A robot arm's wrist shell holds a bearing deep in a bore, with a micro servo behind it. The sleeve fills the space between them. Datum: wrist axis, z = 0 on the underside of the servo's ears, z toward the bearing, x along the case.

- Bearing: outer ring 26 mm, face at z = 15. Only the zone outside 23.6 mm may be pressed.
- Shell: bore 26.1 mm; two notches 7.2 wide along ±y with floors at z = 5.7, and pilots for 2.2 mm screws at y = ±17.5.
- Servo: ears 2.5 thick; case 22.8 × 12.2, centred at x = −5.3, top at z = 6.8. The ear hole at x = 8.6 has nothing else to screw into; it takes a 2 mm screw.
- A 19 mm horn turns just under the bearing.
- The servo holds 0.18 N m for minutes and stalls at 0.54.
- The ring must be clamped without play.
- 50 a year.

One piece does two jobs: it presses the bearing home and gives the servo's inner ear something to bite. It touches a servo that warms under load, so it is PETG.

The barrel is 25.8 mm across and slides into the bore. Two lugs, 7 wide and 3 thick, drop into the shell's notches and fix the angle. They stop 0.2 mm above the notch floors, so their screws push the barrel's end onto the ring.

The servo's window is 23.3 × 12.7 mm. It lies off centre and breaks out through one side, leaving about 300° of the end to press on the ring. Under the bearing the bore opens to 22 mm, 1.5 mm clear of the horn all round.

The end has an inner chamfer of 1 mm. One of 0.5 mm would widen the bore only to 23 mm, and the end would press 0.3 mm per side inside the 23.6 mm limit. With 1 mm it presses from 24 to 25.2 mm, and stays outside the limit even if the barrel sits 0.15 mm off centre in its bore.

At stall the ear screw takes 540 / 27.8, about 19 N, in a pilot 6 mm deep. The sleeve prints on its lugs, with the clamping end on top.

The part in CadQuery (millimetres):

```python
"""Wrist sleeve. Clamps the wrist bearing's outer ring against the shell's lip, and carries the servo's inner ear; in the servo's coordinates."""

import cadquery as cq

BREAK = 0.3
PUSH = 0.2  # on the diameter of a pilot that is pushed home by hand


class MICRO:
    length, width = 22.8, 12.2
    ear_t = 2.5
    hole_x, hole_y = 27.8, 0
    up = 6.8
    axis = 6.1
    boss_h = 4
    spline_h = 3
    room = 1.7


SERVO_GAP = 0.5  # on the length and width of a servo's window: its spline centres it in the horn before its ear screws go in
HORN_WEB = 1.2


class SMALL:
    outer, width = 26, 5
    shoulder = 23.6  # touches one ring only


class ST20:
    pilot = 1.6


class ST22:
    clear = 2.5


SMALL_PILOT_DEPTH = 6
SLEEVE_ROOM, SLEEVE_SCREW_Y, SLEEVE_LUG_W, SLEEVE_LUG_T = 22, 17.5, 7, 3


def middle(s):
    """The middle of a servo's case, from its output."""
    return s.axis - s.length / 2


def spline_top(s):
    return s.up + s.boss_h + s.spline_h


def horn_top(s):
    return spline_top(s) + HORN_WEB


def ear_holes(s):
    return [(middle(s) + side * s.hole_x / 2, y) for side in (-1, 1) for y in sorted({-s.hole_y / 2, s.hole_y / 2})]


SMALL_FACE = horn_top(MICRO) + SMALL.width
SLEEVE_HOLES = [(0, SLEEVE_SCREW_Y), (0, -SLEEVE_SCREW_Y)]


def turned(*outline):
    """A body of revolution about z through (r, z) corners."""
    return cq.Workplane("XZ").polyline(outline).close().revolve(360, (0, 0, 0), (0, 1, 0))


def bore(d, depth, lead_in):
    """A hole down from z = 0, with its lead-in."""
    return turned((0, 0), (d / 2 + lead_in, 0), (d / 2, -lead_in), (d / 2, -depth), (0, -depth))


def servo_seat(s, screw, depth, pilot_depth):
    """The window for a servo's case, with a lead-in, and the pilot holes for its ears; in the servo's coordinates."""
    length, width = s.length + SERVO_GAP, s.width + SERVO_GAP
    centre = (middle(s), 0, s.ear_t)
    window = cq.Workplane("XY", origin=centre).rect(length, width).extrude(depth)
    lead_in = (
        cq.Workplane("XY", origin=centre)
        .rect(length + 2 * BREAK, width + 2 * BREAK)
        .extrude(BREAK, taper=45)
    )
    pilots = (
        cq.Workplane("XY", origin=(0, 0, s.ear_t))
        .pushPoints(ear_holes(s))
        .circle(screw.pilot / 2)
        .extrude(pilot_depth)
    )
    return window.union(lead_in).union(pilots)


r, end = (SMALL.outer - PUSH) / 2, SMALL_FACE - SMALL.width
result = (
    cq.Workplane("XY", origin=(0, 0, MICRO.ear_t))
    .slot2D(2 * SLEEVE_SCREW_Y + SLEEVE_LUG_W, SLEEVE_LUG_W, 90)
    .pushPoints(SLEEVE_HOLES)
    .circle(ST22.clear / 2)
    .extrude(SLEEVE_LUG_T)
    .union(turned((0, MICRO.ear_t), (r, MICRO.ear_t), (r, end - BREAK), (r - BREAK, end), (0, end)))
    .cut(servo_seat(MICRO, ST20, end, SMALL_PILOT_DEPTH))
    # The lead-in keeps the end outside the bearing's shoulder, even if the barrel sits off centre
    .cut(
        bore(SLEEVE_ROOM, end - MICRO.up - MICRO.room, (SMALL.shoulder - SLEEVE_ROOM) / 2 + PUSH)
        .translate((0, 0, end))
    )
)
```
